A clockwork toy's mainspring lies beside its wheels and must not get into them. Design the fixed housing that keeps it apart.

Datum: the arbor's axis and the inner face of the motor plate, which is 0.6 mm thick and may be pierced. Angles count from rearward, upward.
- The spring is 8 mm wide and starts 0.2 mm from the plate. Half wound, it is 25.1 mm across; run down, it presses outward lightly.
- Its outer end leaves the coil between 205 and 177 degrees, toward a 3 mm post 15.5 mm in front of the axis. The post takes the spring's pull.
- The arbor's hub, 9.6 mm across, turns through the housing.
- A click with a loose wire spring, 8.4 mm from the axis, turns on the far side; its highest point is 9.0 mm from the plate. The housing must also stop that wire from lifting out.
- The motor's floor lies 13.6 mm below the axis.

Quantity: 100,000 a year. Light oil is present.

The housing has to fit between a 25.1 mm spring and a floor 13.6 mm below the axis. A thin drawn cup does that: 0.35 mm mild steel, 26 mm outside and 25.3 mm inside, leaves 0.6 mm to the floor.

It opens toward the plate and is 8.7 mm high. Inside, the spring has 0.15 mm to the cup's bottom. Outside, the bottom stands 0.3 mm from the click's wire spring, close enough to keep its legs in their holes.

The bend between bottom and wall is struck down to 0.3 mm inside after drawing. With an inside radius of 0.83 mm, the outer edge of the half-wound spring would run about 0.15 mm into it, and only 7.5 mm of the wall would be straight. At 0.3 mm that edge clears the bend by 0.05 mm, and 8.05 mm of straight wall is left for the 8 mm spring to press on when it has run down. To lie flat there, the spring slides 0.15 mm toward the plate, where it has 0.2 mm.

The hub passes through a 10.2 mm hole with 0.3 mm all round. For the spring's outer end the wall is cut away over 8.5 mm, centred at 190 degrees. The cut runs to the open rim, so the spring can be pushed in with its end already bent.

Since the post takes the pull, two tabs are enough to hold the cup. They pass through the plate on opposite sides and are folded over. The cup is zinc-plated.

The part in FreeCAD (millimetres):

```python
"""Spring cup.

The rim lies against the plate at z = 0, and z points away from the plate. The tabs are drawn on the x axis;
the cup is fitted turned by 60 degrees, so 130 degrees here is 190 in the motor.
"""

import math
import FreeCAD as App
import Part
from FreeCAD import Vector

TIN = 0.35
PLATE = 0.6  # motor plates and wheels
TAB_W = 2.5
TAB_L = 2.0
CUP_D = 26
CUP_H = 8.7
CUP_EDGE = 0.475  # in the middle of the sheet: 0.3 inside, struck after drawing to clear the spring's edge
CUP_HOLE = 10.2
CUP_WINDOW = (5, 8.5)
CUP_WINDOW_AT = 130


def polar(radius, angle):
    return Vector(radius * math.cos(math.radians(angle)), radius * math.sin(math.radians(angle)), 0)


def trail(steps, heading=0, side=0):
    """The edges of a run of straights and (angle, radius) bends from the origin, or of a line beside it."""
    at, edges = Vector(), []
    for step in steps:
        start = at + polar(side, heading + 90)
        if isinstance(step, tuple):
            angle, radius = step[0], math.copysign(step[1], step[0])
            centre = at + polar(radius, heading + 90)
            middle, end = (centre + polar(radius - side, heading - 90 + angle * f) for f in (0.5, 1))
            edges.append(Part.Arc(start, middle, end).toShape())
            heading += angle
            at = centre + polar(radius, heading - 90)
        else:
            edges.append(Part.LineSegment(start, start + polar(step, heading)).toShape())
            at = at + polar(step, heading)
    return edges


def strip(steps, thick):
    """The section of a bent strip whose middle line follows the steps."""
    left, right = (trail(steps, side=way * thick / 2) for way in (1, -1))
    first, last = (
        Part.LineSegment(left[i].Vertexes[i].Point, right[i].Vertexes[i].Point).toShape() for i in (0, -1)
    )
    return Part.Face(Part.Wire([*left, last, *reversed(right), first]))


def run_length(steps):
    return sum(math.radians(abs(s[0])) * s[1] if isinstance(s, tuple) else s for s in steps)


def tab_plane(root, points, folds):
    """The plane of a tab: its root in the middle of the sheet, the way it points and the way it is folded."""
    return App.Placement(root, App.Rotation(points, folds, points.cross(folds), "XYZ"))


def tab_steps(thick, reach, tail=TAB_L, angle=90):
    """A tab that is folded against a face which lies reach beyond its root."""
    return [reach - thick / 2, (angle, thick), tail]


def tab(plane, steps, folded, thick=TIN, width=TAB_W):
    section = strip(steps if folded else [run_length(steps)], thick)
    section.translate(Vector(0, 0, -width / 2))
    return section.extrude(Vector(0, 0, width)).transformed(plane.toMatrix())


def round_pressing(steps):
    """A round pressing from its section; its rim lies on z = 0."""
    section = strip(steps, TIN)
    section.translate(Vector(0, -trail(steps)[-1].Vertexes[-1].Point.y, 0))
    section.rotate(Vector(0, 0, 0), Vector(1, 0, 0), 90)
    return section.revolve(Vector(0, 0, 0), Vector(0, 0, 1), 360)


def cup_tabs(angle=0):
    return [
        tab_plane(polar(way * (CUP_D - TIN) / 2, angle), Vector(0, 0, -1), polar(-way, angle))
        for way in (1, -1)
    ]


CUP_SECTION = [(CUP_D - TIN) / 2 - CUP_EDGE, (-90, CUP_EDGE), CUP_H - TIN / 2 - CUP_EDGE]
folded = True

cup = round_pressing(CUP_SECTION)
cup = cup.cut(Part.makeCylinder(CUP_HOLE / 2, 3 * CUP_H, Vector(0, 0, -CUP_H)))

# the spring's tail leaves here, toward the front
window = Part.makeBox(*CUP_WINDOW, CUP_H, Vector(-CUP_WINDOW[0] / 2, -CUP_WINDOW[1] / 2, 0))
window = window.makeFillet(1, [e for e in window.Edges if e.BoundBox.ZLength > CUP_H / 2])
window.rotate(Vector(0, 0, 0), Vector(0, 0, 1), CUP_WINDOW_AT)
window.translate(polar(CUP_D / 2, CUP_WINDOW_AT))
cup = cup.cut(window)

cup = cup.multiFuse([tab(p, tab_steps(TIN, PLATE), folded) for p in cup_tabs()]).removeSplitter()

result = cup
Part.show(result)
```
